Design the removable floor under the front half of a patrol robot that drives through rain. It is taken off from below, with the robot on its wheels. 100 a year.

From centre line and drive axle; the floor's top is 150 mm above ground.
- Two frame bars with M5 threads 130 mm either side, 85 mm ahead of and behind the axle.
- Two welded lugs, 8 mm thick, inner faces 19.2 mm apart, run from 100 mm ahead to 100 mm behind and pass downward. A column's foot hangs between them, 48 mm behind. Its M8 bolt crosses the lugs 22 mm below the floor's top, and reaches 26 mm left and 32 mm right. A clamp on top of the frame holds the column too.
- Drive plates, 8 mm thick and 140 mm long, pass downward with outer faces 197 mm out.
- Side walls: inner faces 201 mm out, lower edges 160 mm above ground.
- It carries a loudspeaker (two M4 screws in clinch nuts, 122 mm apart, centred 30 mm right, 146 mm ahead) and an 80 mm fan (M4 on 71.5 mm square, 85 mm left, 140.5 mm ahead). The fan's filter housing, 82 mm square and 10 mm high, with a baffle against spray, hangs under the floor on the same screws.
- A bulkhead 185 mm ahead closes the front. One 3 mm lead comes up through the floor, 100 mm right and 172 mm ahead, in a grommet for a 10 mm hole.

It carries little more than half a kilogram, so stiffness and sealing matter more than strength. I use 2 mm 5052 sheet, laser-cut, which also gives all the openings in one pass.

Ahead of the frame bar, the side walls end 10 mm above the floor. There the plate has a 16 mm lip folded up on each side. It rises 4 mm past the wall's lower edge and leaves a 5 mm gap for a foam strip.

The lugs are already welded on when the plate goes up, so it has two slots 10.4 mm wide, open at the rear. They widen to 18 mm under the bars for the weld beads, and the strip between them is cut away round the column's foot. Notches in the sides clear the drive plates. This leaves gaps of 1.2 mm beside the lugs and 4 mm at the drive plates. Foam and sealant shut them and the opening round the column's foot, and are renewed whenever the floor has been off.

The slots reach only 18.8 mm out, so the floor can't drop past the bolt of the column's foot. Lower the mast, switch the robot off and draw that bolt first; the clamp above holds the column meanwhile.

The fan breathes through a field of 5 mm holes. The four screw holes are 6.6 mm for M5, which takes up the pull of the frame's welding.

The model, in CadQuery:

```python
"""Belly plate. Two slots pass the lift lugs and widen under the bars for their weld beads."""

from math import hypot, sqrt
import cadquery as cq

SIDES = (1, -1)  # left, right
CLEAR = {3: 3.4, 4: 4.5, 5: 5.5, 6: 6.6, 8: 9, 10: 11}
SKIN = 2
WELL_Z = 160
GROMMET_HOLE = 10
VENT_PITCH = 8
VENT_HOLE = 5
FAN = 80
FAN_HOLES = 71.5
TUBE = 30
RAIL_X = 182
PLATE = 8
FRAME_Z = 150
FRAME_X = RAIL_X + TUBE / 2
POSTS_Y = (-85, 85, 250)
TAIL_POST_Y = 495
BELLY_X = 130
NOSE_FLOOR_Y = -185
MAST_Y = 48
LUG_X = 9.6
UNITS = {
    "Loudspeaker": ((110, 56, 70), (-30, -146)),
}

TOP_RAIL_Y = (POSTS_Y[0] - TUBE / 2, TAIL_POST_Y + TUBE / 2)
BELLY_SCREWS = [(s * BELLY_X, y) for y in POSTS_Y[:2] for s in SIDES]
VENT = (85, -140.5)
EDGE_LEAD_X = -100
BELLY_GROMMET = (EDGE_LEAD_X, -172)

x, z, end = FRAME_X - 1, FRAME_Z - SKIN, POSTS_Y[1] + TUBE / 2


def pad(width, length, places, r):
    """Rectangles with round corners, as thick as the skin."""
    return (
        cq.Workplane("XY", origin=(0, 0, z))
        .pushPoints(places)
        .rect(width, length)
        .extrude(SKIN)
        .edges("|Z")
        .fillet(r)
    )


def drill(d, places):
    """Pins that cut holes through the skin."""
    return cq.Workplane("XY", origin=(0, 0, z)).pushPoints(places).circle(d / 2).extrude(SKIN)


def unit_screws(name):
    (width, _, _), (u, v) = UNITS[name]
    return [(u + s * (width / 2 + 6), v) for s in SIDES]


# Folded sheet: the floor is relieved at both ends of each lip's bend
lip_y = (NOSE_FLOOR_Y + 2, TOP_RAIL_Y[0] - 4)
lip_length = lip_y[1] - lip_y[0]
inner, outer = SKIN, 2 * SKIN  # bend radii
bend_x, bend_z = x - outer, z + outer

plate = (
    cq.Workplane("XY", origin=(0, NOSE_FLOOR_Y - 4, z))
    .box(2 * x, end - NOSE_FLOOR_Y + 4, SKIN, centered=(True, False, False))
    .edges("|Z and >Y")
    .fillet(6)
)
reliefs = (
    cq.Workplane("XY", origin=(0, 0, z))
    .pushPoints([(s * x, sum(lip_y) / 2) for s in SIDES])
    .rect(2 * outer, lip_length + 2 * SKIN)
    .extrude(SKIN)
)
lip = (
    cq.Workplane("XZ", origin=(0, lip_y[1], 0))
    .moveTo(bend_x, z)
    .threePointArc((bend_x + outer * sqrt(0.5), bend_z - outer * sqrt(0.5)), (x, bend_z))
    .lineTo(x, WELL_Z + 4)
    .lineTo(x - SKIN, WELL_Z + 4)
    .lineTo(x - SKIN, bend_z)
    .threePointArc((bend_x + inner * sqrt(0.5), bend_z - inner * sqrt(0.5)), (bend_x, z + SKIN))
    .close()
    .extrude(lip_length)
)
plate = plate.cut(reliefs).union(lip).union(lip.mirror("YZ"))

# Drive plates
plate = plate.cut(pad(3 * PLATE, POSTS_Y[1] - POSTS_Y[0] - TUBE + 2, [(s * FRAME_X, 0) for s in SIDES], 2))

# Lift lugs and their weld beads
for s in SIDES:
    lug_x = s * (LUG_X + PLATE / 2)
    plate = plate.cut(pad(PLATE + 2.4, 2 * end + 12, [(lug_x, 4)], 2))
    for y in POSTS_Y[:2]:
        plate = plate.cut(pad(PLATE + 10, TUBE + 4 * (y > 0), [(lug_x, y + 2 * (y > 0))], 2))
plate = plate.cut(
    cq.Workplane("XY", origin=(0, MAST_Y - 13, z))
    .box(2 * LUG_X, end + 10 - (MAST_Y - 13), SKIN, centered=(True, False, False))
)

plate = plate.cut(drill(CLEAR[6], BELLY_SCREWS))
plate = plate.cut(drill(5.4, unit_screws("Loudspeaker")))

# A staggered field of holes over a filter, and the fan's screw holes
field = [((i + j % 2 / 2) * VENT_PITCH, j * VENT_PITCH * 0.9) for i in range(-8, 8) for j in range(-7, 8)]
vent_holes = [(VENT[0] + u, VENT[1] + v) for u, v in field if hypot(u, v) < FAN / 2 - 5]
fan_screws = [(VENT[0] + i * FAN_HOLES / 2, VENT[1] + j * FAN_HOLES / 2) for i in SIDES for j in SIDES]
plate = plate.cut(drill(VENT_HOLE, vent_holes))
plate = plate.cut(drill(CLEAR[4], fan_screws))

plate = plate.cut(drill(GROMMET_HOLE, [BELLY_GROMMET]))

result = plate
```
